Design the back wall of an air dryer's housing, which also carries the heat exchanger. Datum: middle of the wall's bottom edge on the outer face; x to the right as seen from the dryer's front, z up, mm.

The floor below has M5 threads at x ±120, 16 in from the outer face. The lid rests on the wall at z 631 and is screwed down with M4 at x ±120, also 16 in. Side covers are screwed to the flanks, 325 apart, with M4 at z 118 and 520, 14 in.

The heat exchanger, 5 kg, hangs inside on four M6 at x −40 and 120, z 420 and 520. Its two air stubs, 36 in diameter, come out at (100, 580) and (20, 559). A condensate coupling with M20 thread passes at (−20, 80). Three earth wires end on the wall. Lid and covers come off for service. 600 per year.

Four neighbours screw to the wall's edges, so it needs a flange on every side. I fold a tray, 325 × 631 mm, from 1 mm DC01 with 28 mm flanges and closed corners. The flanges also stiffen the thin sheet enough for the exchanger: 5 kg about 50 mm inside pulls the upper screws with only some 25 N.

The bottom flange has 5.5 mm clearance holes for the screws into the floor. Top and side flanges have 5.4 mm holes for self-clinching M4 nuts, since lid and covers are undone from outside.

The air stubs pass through 40 mm holes with 2 mm of play all round, so the pipes load the exchanger and not the sheet's edge. The exchanger's screws have 6.6 mm holes, the condensate coupling 20.5 mm. Three 5 mm holes take earth studs. Everything is laser cut in the flat before folding and powder coating. The nuts and earth studs are pressed in before the coating. Their threads are masked, and so are the seats of the earth lugs inside, so that the lugs touch bare steel.

The part in FreeCAD (millimetres):

```python
"""Dryer rear. The brief's datum lies at (0, -230, 120) here, and its x runs toward -X; the inside of the wall faces +Y."""

import math

import FreeCAD as App
import Part
from FreeCAD import Vector

X, Y, Z = Vector(1, 0, 0), Vector(0, 1, 0), Vector(0, 0, 1)
CLEAR = {3: 3.4, 4: 4.5, 5: 5.5, 6: 6.6, 8: 9, 10: 11, 12: 13.5}  # ISO 273 clearance holes
CLINCH = {4: (5.4, 7.9, 2), 5: (6.4, 8.7, 2), 6: (8.7, 11, 4), 8: (10.5, 12.7, 5.5)}  # self-clinching nuts: shank, body, height
PANEL_STUD = 5
DRYER_W, DRYER_L, DRYER_H, DRYER_T = 325, 460, 752, 1
PLINTH_H = 120
DRYER_LIP = 28
SIDE_W = 450
SIDE_BEVEL = 18
SIDE_SCREW_Y, SIDE_SCREW_ZS = (SIDE_W - SIDE_BEVEL) / 2, (238, 640)
AUTO_DRAIN_X = -20
CONDENSATE_Z = 200
BULKHEAD_D = 20
DRYER_IN = (100, 700)
DRYER_OUT = (20, 679)
PANEL_EARTHS = [(-130, 220), (-130, 660), (-95, 660)]


def corners(w, h):
    return [(sx * w / 2, sy * h / 2) for sx in (-1, 1) for sy in (-1, 1)]


def bore(d, start, way, length):
    return Part.makeCylinder(d / 2, length, start, way)


def trough(w, floor, top, r, length):
    """A bar along Z, centred on the origin, with its two edges at y = floor rounded."""
    a, k, z = w / 2, r * (1 - math.sqrt(0.5)), -length / 2
    p = [Vector(-a, top, z), Vector(-a, floor + r, z), Vector(r - a, floor, z),
         Vector(a - r, floor, z), Vector(a, floor + r, z), Vector(a, top, z)]
    edges = [
        Part.LineSegment(p[0], p[1]).toShape(),
        Part.Arc(p[1], Vector(k - a, floor + k, z), p[2]).toShape(),
        Part.LineSegment(p[2], p[3]).toShape(),
        Part.Arc(p[3], Vector(a - k, floor + k, z), p[4]).toShape(),
        Part.LineSegment(p[4], p[5]).toShape(),
        Part.LineSegment(p[5], p[0]).toShape(),
    ]
    return Part.Face(Part.Wire(edges)).extrude(Z * length)


def fold(w, high, t, length):
    """Bent sheet: a channel along Z that opens to +Y, the inside radius is t."""
    return trough(w, 0, high, 2 * t, length).cut(trough(w - 2 * t, t, high, t, length))


def pan(w, h, t, lip):
    """A tray with closed corners: its outer face lies on the XZ plane, its four flanges rise along Y."""
    upright = fold(w, lip, t, h - 4 * t)
    across = fold(h, lip, t, w - 4 * t).rotated(Vector(0, 0, 0), Y, -90)
    walls = [Part.makeBox(t, lip - 2 * t, h, Vector(x, 2 * t, -h / 2)) for x in (-w / 2, w / 2 - t)]
    end = w - 2 * t - 0.4
    walls += [Part.makeBox(end, lip - 2 * t, t, Vector(-end / 2, 2 * t, z)) for z in (-h / 2, h / 2 - t)]
    return upright.multiFuse([across] + walls).removeSplitter()


BACK = -DRYER_L / 2
top = DRYER_H - DRYER_T
part = pan(DRYER_W, top - PLINTH_H, DRYER_T, DRYER_LIP).translated(Vector(0, BACK, (PLINTH_H + top) / 2))

holes = []

# Screws in the flanges
for x in (-120, 120):
    holes.append(bore(CLEAR[5], Vector(x, BACK + 16, PLINTH_H), Z, DRYER_T))
    holes.append(bore(CLINCH[4][0], Vector(x, BACK + 16, DRYER_H), -Z, 2 * DRYER_T))
for side in (1, -1):
    for z in SIDE_SCREW_ZS:
        start = Vector(side * (DRYER_W / 2 + DRYER_T), -SIDE_SCREW_Y, z)
        holes.append(bore(CLINCH[4][0], start, X * -side, 2 * DRYER_T))

# Exchanger screws, condensate outlet, air ports and earth studs; x is as seen in the dryer, where this wall is turned round
wall_holes = [(CLEAR[6], 40 + x, 590 + z) for x, z in corners(160, 100)]
wall_holes.append((BULKHEAD_D + 0.5, AUTO_DRAIN_X, CONDENSATE_Z))
wall_holes += [(40, x, z) for x, z in (DRYER_IN, DRYER_OUT)]
wall_holes += [(PANEL_STUD, x, z) for x, z in PANEL_EARTHS]
for d, x, z in wall_holes:
    holes.append(bore(d, Vector(-x, BACK, z), Y, DRYER_T))

result = part.cut(holes)
Part.show(result)
```
